At the undriven end of a conveyor roller, this part holds the ball bearing in the steel tube and closes the tube's end. Take the tube's end face as zero, positive inward.

- Tube: 60 mm outside, bored 56.5 mm to a depth of 17 mm. Up to 6 mm of the part may stand outside, no larger than the tube.
- Bearing: 32 x 9 mm, at 4 to 13, pressed in from outside and stopped inward. It carries 1,290 N. The inner ring must stay free, and so must a still 20 mm shaft that ends at 14.
- A still dust cover has a skirt 38 mm outside and 35.6 mm inside, reaching to 1; its disc's inner face is at −2.3. The part runs round it with a narrow gap.
- A 3 mm coil spring must pass radially at 8.5 from the tube's bore to the bearing's outer ring, to carry static.
- −5 to +40 °C, 10,000 a year.

The bearing's middle is 8.5 mm inside the tube, so a 17 mm spigot puts it exactly at mid-length and the load hardly tilts the joint. The spigot is parallel, 56.7 mm across for a 0.2 mm press, with a 2 mm lead-in taper. A 4 mm rim stops against the tube's end.

I mould it in polyamide, which is tough enough to be pressed in and to hold the bearing. The seat is 31.8 mm at mid-width, 0.2 mm tight, with a 28 mm shoulder that touches only the outer ring. A solid block between hub and spigot would sink and warp, so it is cored from the hidden side and twelve ribs carry the load across.

The spring gets a 3.3 mm radial hole through spigot and hub, placed between two ribs. The recess in the outer face has a groove for the cover's skirt, with at least 0.5 mm of radial gap.

The part in CadQuery (millimetres):

```python
"""Idle housing. z runs inward from the rim's outer face, so the tube's end face, the brief's zero, is at z = 4."""

from math import radians, tan
import cadquery as cq

DRAFT, FINE_DRAFT = 1, 0.5
WALL = 2.5
RIBS, RIB_T, POCKET_R = 12, 1.4, 0.8
LEAD_IN = 0.5
EDGE_R = 0.4
BEARING_D = 32
BEARING_W = 9
IDLE_SEAT_D, IDLE_SEAT_Z = 31.8, 8
THROAT_D, SHOULDER_D, HUB_D = 32.7, 28, 37.5
IDLE_SHOULDER_Z = IDLE_SEAT_Z + BEARING_W
COVER_D = 38
COVER_RISE = 0.7
BOSS_H = 2.5
COVER_PROUD = 3
COVER_WALL = 1.5
SKIRT_T = 1.2
COVER_L = 8
RUN_GAP, FACE_GAP = 0.5, 1
TUBE_D = 60
RIM_L, RIM_R = 4, 1
TUBE_SEAT_D = 56.5
SPIGOT_D, SPIGOT_BORE, SPIGOT_TAPER_L = TUBE_SEAT_D + 0.2, 51.2, 2
IDLE_SPIGOT_L = 17
SPRING_HOLE = 3.3
SPRING_Z = IDLE_SEAT_Z + BEARING_W / 2


def taper(length, draft=DRAFT):
    """What the draft takes off a diameter over a length."""
    return 2 * length * tan(radians(draft))


def section(*corners):
    """Half section to revolve. A corner is (diameter, z), or (diameter, z, radius) if it is rounded."""
    points = [(d / 2, z) for d, z, *_ in corners]
    half = cq.Sketch().polygon([*points, points[0]])
    for d, z, radius in (corner for corner in corners if len(corner) == 3):
        half = half.vertices(cq.selectors.NearestToPointSelector((d / 2, z, 0))).fillet(radius).reset()
    return cq.Workplane("XZ").placeSketch(half)


def ribs(top, floor, outer_d, first):
    """Drafted radial ribs from the hub outward"""
    root = RIB_T + taper(top - floor, FINE_DRAFT)
    rib = (
        cq.Workplane("YZ", origin=((HUB_D - WALL) / 2, 0, 0))
        .polyline([(-RIB_T / 2, top), (RIB_T / 2, top), (root / 2, floor), (-root / 2, floor)])
        .close()
        .extrude((outer_d - HUB_D + WALL) / 2)
        .val()
    )
    return cq.Workplane("XY").polarArray(0, first, 360, RIBS).eachpoint(lambda place: rib.moved(place))


def bearing_bore(seat_d, seat_z):
    """Throat, lead-in, seat and shoulder, moulded to size. The seat is tight over the outer ring's whole width"""
    shoulder_z, flare = seat_z + BEARING_W, taper(BEARING_W / 2, FINE_DRAFT)
    return section((0, 0), (THROAT_D, 0), (BEARING_D, seat_z - LEAD_IN), (seat_d + flare, seat_z), (seat_d - flare, shoulder_z),
                   (SHOULDER_D, shoulder_z), (SHOULDER_D + taper(WALL), shoulder_z + WALL), (0, shoulder_z + WALL))


def labyrinth():
    """Recess for the cover, with a groove that its skirt dips into"""
    lip_z = BOSS_H + COVER_RISE + COVER_WALL - COVER_PROUD + FACE_GAP
    floor_z = COVER_L - COVER_PROUD + FACE_GAP
    mouth_d, lip_d = COVER_D + 2 * RUN_GAP, COVER_D - 2 * (SKIRT_T + RUN_GAP)
    return section((0, 0), (mouth_d + taper(floor_z), 0), (mouth_d, floor_z, EDGE_R), (lip_d, floor_z, EDGE_R),
                   (lip_d - taper(floor_z - lip_z), lip_z), (0, lip_z))


def spigot(start, length):
    """Outer corners of a spigot with its lead-in taper"""
    return [(SPIGOT_D, start), (SPIGOT_D, start + length - SPIGOT_TAPER_L), (SPIGOT_D - 2 * LEAD_IN, start + length)]


recess_d, hub_l, end = COVER_D + 2 * (RUN_GAP + WALL), IDLE_SHOULDER_Z + WALL, RIM_L + IDLE_SPIGOT_L

# Pockets round the hub and the cover's recess, open toward the inside of the tube
housing = section((0, 0), (TUBE_D - taper(RIM_L), 0, RIM_R), (TUBE_D, RIM_L), *spigot(RIM_L, IDLE_SPIGOT_L),
                  (SPIGOT_BORE + taper(end - WALL), end), (SPIGOT_BORE, WALL, POCKET_R),
                  (recess_d, WALL, POCKET_R), (recess_d - taper(IDLE_SEAT_Z - WALL), IDLE_SEAT_Z, POCKET_R),
                  (HUB_D + taper(hub_l - IDLE_SEAT_Z), IDLE_SEAT_Z, POCKET_R), (HUB_D, hub_l), (0, hub_l)).revolve()
housing = housing.union(ribs(hub_l, WALL, TUBE_SEAT_D - WALL, 180 / RIBS))
housing = housing.cut(bearing_bore(IDLE_SEAT_D, IDLE_SEAT_Z).revolve())
housing = housing.cut(labyrinth().revolve())

# the spring's hole through spigot and hub
spring_hole = cq.Workplane("XZ").center(0, SPRING_Z).circle(SPRING_HOLE / 2).extrude(-TUBE_D)

result = housing.cut(spring_hole)
```
